A sewer camera rolls endlessly on a fixed shaft. This piece carries the bearing and closes the back of the camera's fork. The datum is the fork's rear face.

- Fork: bore 64 mm; outline 81 × 72 mm within an 86 mm circle; M2.5 threads at radius 38.7 mm, at 42°, 138°, 222° and 318°.
- Crossed-roller bearing 20 × 31 × 5, from 2.5 to 7.5 mm behind; a 2 mm ring clamps it from the front by four M2 screws at radius 19 mm.
- Shaft seal 22 × 28 × 4, from 8.7 to 12.7 mm behind.
- Fixed housing behind: rim at 5 mm, with a 46 mm hollow to 13.5 mm.
- Gears ahead of the bearing sweep a radius of 26 mm.
- A motor plate rests 5 mm ahead, on two M2 screws at radius 28.9 mm, at 205° and 335°.
- A snag puts 11 N m on the bearing; gas at 1 bar; sewage outside.
- 400 a year.

Bearing, seal and fork must share one axis, so this is a turned part, made from a sawn 6061 billet. The flats that match the fork's outline are milled afterwards.

A 45 mm boss reaches back into the fixed housing's hollow and holds the seal behind the bearing. It runs 0.5 mm clear all round, and the flange stays 1 mm off the housing's rim. The bearing's seat is 0.01 mm under size, with a shoulder behind, against which the clamp ring holds the outer race. The seat is 4.8 mm deep, 0.2 mm less than the bearing's width. In a seat of the full 5 mm the ring would land on the plate, and a bearing that is 0.1 mm narrow, as its tolerance allows, wouldn't be clamped; here even that one stands 0.1 mm proud.

A spigot of 63.95 mm centres the plate in the fork and carries an O-ring. It is hollowed to a radius of 26.5 mm, which clears the gears by 0.5 mm, and its front rim holds the motor plate.

The flange is 4 mm thick where it is screwed down, but between boss and spigot the hollow leaves a web of only 1.3 mm. Gas pushes on the plate with 320 N. With the snag on top, the most heavily loaded of the four M2.5 screws takes about 225 N. The web is 4 mm wide and carries up to 8 N per mm of its inner edge; at 1.3 mm thick that bends it to about 57 MPa, and 6061-T6 yields at 240 MPa or more. The four screws sit in the outline's corners, outside the seal.

The model, in build123d:

```python
"""Roll plate. z runs forward, and the fork's rear face is at z = 19 (FORK_Z); x runs along the outline's 81 mm."""

import math
from build123d import *

X, Y, Z = Vector(1, 0, 0), Vector(0, 1, 0), Vector(0, 0, 1)
PITCH = {2: 0.4, 2.5: 0.45, 3: 0.5, 4: 0.7, 5: 0.8, 8: 1.25}
CLEAR = {2: 2.4, 2.5: 2.9, 3: 3.4, 4: 4.5, 5: 5.5}
SINK = 2.24  # ISO 10642 head, in diameters
LEAD_IN = 0.4
SLIP = 0.05
SNUG = 0.01
CORD = 1.5
CAMERA_W, CAMERA_H, CAMERA_R = 81, 72, 43
ROLL_SEAL = (22, 28, 4)
ROLL_BEARING = (20, 31, 5)
ROLL_BEARING_Z = 11.5
RING_GAP = 0.2  # the bearing stands proud of its seat by this, so that the clamp ring bears on the race and not on the plate
PLATE_BOSS_R, PLATE_BOSS_Z, PLATE_Z, FORK_Z, PLATE_END, PLATE_RECESS_R, BORE_R = 22.5, 6.3, 15, 19, 24, 26.5, 32
PLATE_SCREW_R = 38.7
RING_SCREW_R = 19
DECK_SCREW_R = 28.9
DECK_ANGLES = (205, 335)


def polar(radius, degrees):
    return radius * math.cos(math.radians(degrees)), radius * math.sin(math.radians(degrees))


def facing(at, way, across=None):
    """The place at a point whose z points that way."""
    return Plane(origin=at, z_dir=way, x_dir=across).location


def outline(*corners):
    """A sketch through corners (u, v), or (u, v, radius) where one is rounded."""
    with BuildSketch() as s:
        Polygon(*(c[:2] for c in corners), align=None)
        for u, v, radius in (c for c in corners if len(c) > 2):
            fillet(s.vertices().sort_by_distance((u, v, 0))[0], radius)
    return s.sketch


def oblong(u0, u1, v0, v1, radius=0):
    more = (radius,) if radius else ()
    return outline((u0, v0, *more), (u1, v0, *more), (u1, v1, *more), (u0, v1, *more))


def pad(sketch, axis, start, end, mode=Mode.ADD):
    """Extrudes a sketch along x (it is drawn in y, z), y (in x, z) or z (in x, y)."""
    plane, way = {"x": (Plane.YZ.offset(start), X), "y": (Plane.XZ.offset(-start), Y), "z": (Plane.XY.offset(start), Z)}[axis]
    extrude(plane.location * sketch, amount=abs(end - start), dir=way * math.copysign(1, end - start), mode=mode)


def trim(sketch, axis):
    pad(sketch, axis, -400, 400, Mode.INTERSECT)


def turned(*profile, mode=Mode.ADD):
    """Revolves corners (r, z) about z; a third number is a radius, or a chamfer if it is negative."""
    points = []
    for a, b, c in zip(profile[-1:] + profile[:-1], profile, profile[1:] + profile[:1]):
        if len(b) > 2 and b[2] < 0:
            points += [tuple(Vector(b[:2]) - (Vector(p[:2]) - Vector(b[:2])).normalized() * b[2])[:2] for p in (a, c)]
        else:
            points.append(b)
    revolve(Plane.XZ.location * outline(*points), Axis.Z, mode=mode)


def lathed(*profile):
    with BuildPart() as p:
        turned(*profile)
    return p.part


def drill(spots, way, *steps, sink=0):
    """Holes from the spots that way, in steps (diameter, depth); sink is the diameter of a 90 degree countersink."""
    profile, top = [(0, 0)], 0
    if sink:
        profile, top = [(0, 0), (sink / 2, 0)], (sink - steps[0][0]) / 2
    for d, depth in steps:
        profile, top = profile + [(d / 2, top), (d / 2, depth)], depth
    tool = lathed(*profile, (0, top))
    add([facing(spot, way) * tool for spot in spots], mode=Mode.SUBTRACT)


def thread(size, depth, pitch=None):
    """The two steps of a blind tapped hole."""
    pitch = pitch or PITCH[size]
    return (size, depth), (round(size - pitch + 0.001, 1 if size > 3 else 2), depth + 1.6 * pitch)


def countersink(spots, way, size, depth):
    drill(spots, way, (CLEAR[size], depth), sink=SINK * size)


def ring_groove(r, z, cord=CORD):
    """Corners of an O-ring groove in a shaft of radius r, centred on z, going toward +z."""
    root, half = r - 0.77 * cord, 0.7 * cord
    return (r, z - half), (root, z - half), (root, z + half), (r, z + half)


PLATE_SCREWS = [polar(PLATE_SCREW_R, a) for a in (42, 138, 222, 318)]
RING_SCREWS = [polar(RING_SCREW_R, a) for a in (0, 90, 180, 270)]


def camera_section():
    trim(oblong(-CAMERA_W / 2, CAMERA_W / 2, -CAMERA_H / 2, CAMERA_H / 2), "z")


r, top, seat = BORE_R - SLIP / 2, ROLL_BEARING_Z + ROLL_BEARING[2] - RING_GAP, (ROLL_BEARING[1] - SNUG) / 2
with BuildPart() as p:
    turned((ROLL_SEAL[1] / 2, PLATE_BOSS_Z, -LEAD_IN), (PLATE_BOSS_R, PLATE_BOSS_Z, -LEAD_IN), (PLATE_BOSS_R, PLATE_Z), (CAMERA_R, PLATE_Z, -1.2), (CAMERA_R, FORK_Z), (r, FORK_Z), *ring_groove(r, FORK_Z + 2.2),
           (r, PLATE_END, -0.5), (PLATE_RECESS_R, PLATE_END), (PLATE_RECESS_R, top), (seat, top, -0.3), (seat, ROLL_BEARING_Z),
           (13.3, ROLL_BEARING_Z), (13.3, PLATE_BOSS_Z + ROLL_SEAL[2]), (ROLL_SEAL[1] / 2, PLATE_BOSS_Z + ROLL_SEAL[2]))
    camera_section()
    countersink([(x, y, PLATE_Z) for x, y in PLATE_SCREWS], Z, 2.5, FORK_Z - PLATE_Z)
    drill([(x, y, top) for x, y in RING_SCREWS], -Z, *thread(2, 4.7))
    drill([(*polar(DECK_SCREW_R, a), PLATE_END) for a in DECK_ANGLES], -Z, *thread(2, 4.7))

result = p.part
```
